A folding handle must lie still when folded and stay up when raised. A sprung part on its shaft does this by pressing on the handle's fork; please design that part. 12,000 a year.

Heights are from the floor of the latch's pan. The shaft is 12 mm across, with a 21 mm flange that ends at 3.6. The spring stands on the floor round the flange. It is 25 outside and 22.2 inside, and pushes with about 35 N when some 8 mm long.

The fork straddles the shaft: two legs between 6.3 and 10 mm from the axis. Folded, its flat side rests on your part at 9. Raised, its flat end, reaching 3.5 mm either side of the axis, rests at 10. In between, a rounded corner pushes your part down to 8.2. It is in full view, and spray, grit and salt reach it.

The fork needs a flat, hard face, and the spring needs somewhere to hide, so the collar is an upturned cup 29 mm across and 6 high. It is die cast in zinc, polished and chromed, as it is seen and rubbed.

The flat top reaches about 11.9 mm from the axis, past the corners of the raised fork's flat end at 10.6, so they never ride on the rounded rim. The rim's 2.5 mm radius keeps it smooth to the finger.

Walls are 1.2 mm, and the spring sits inside against the roof. A 15 mm hub with a 12.2 mm bore guides the cup on the shaft; without it the thin roof alone would tilt and jam. The hub ends 4.4 mm below the top. At the lowest point, 8.2, that leaves 0.2 mm above the shaft's flange.

All walls have draft, 1.5 degrees outside, so the die opens along the axis.

The model, in CadQuery:

```python
"""Collar. A cup whose hub guides it on the shaft."""

import math

import cadquery as cq

DRAFT = 1.5
COLLAR_D, COLLAR_H, COLLAR_R = 29, 6, 2.5
COLLAR_T, HUB_D, HUB_L = 1.2, 15, 4.4
SHAFT_D = 12
SHAFT_PLAY = 0.2

collar = (
    cq.Workplane("XY", origin=(0, 0, -COLLAR_H))
    .circle(COLLAR_D / 2)
    .extrude(COLLAR_H, taper=DRAFT)
    .edges(">Z")
    .fillet(COLLAR_R)
    .faces("<Z")
    .shell(-COLLAR_T)
)

# The hub runs halfway into the top wall
hub = (
    cq.Workplane("XY", origin=(0, 0, -HUB_L))
    .circle(HUB_D / 2)
    .extrude(HUB_L - COLLAR_T / 2, taper=-DRAFT)
)
hub_root = cq.selectors.BoxSelector(
    (-HUB_D / 2 - 1, -HUB_D / 2 - 1, -COLLAR_T - 0.1),
    (HUB_D / 2 + 1, HUB_D / 2 + 1, -COLLAR_T + 0.1),
    boundingbox=True,
)
collar = collar.union(hub).edges(hub_root).fillet(COLLAR_T / 2)

# The bore is narrowest at the top face, z = 0
bore_r = (SHAFT_D + SHAFT_PLAY) / 2
bore_slope = math.tan(math.radians(DRAFT / 2))
bore = (
    cq.Workplane("XZ")
    .polyline(
        [
            (0, -COLLAR_H),
            (bore_r + COLLAR_H * bore_slope, -COLLAR_H),
            (bore_r - bore_slope, 1),
            (0, 1),
        ]
    )
    .close()
    .revolve(360, (0, 0, 0), (0, 1, 0))
)

result = collar.cut(bore)
```
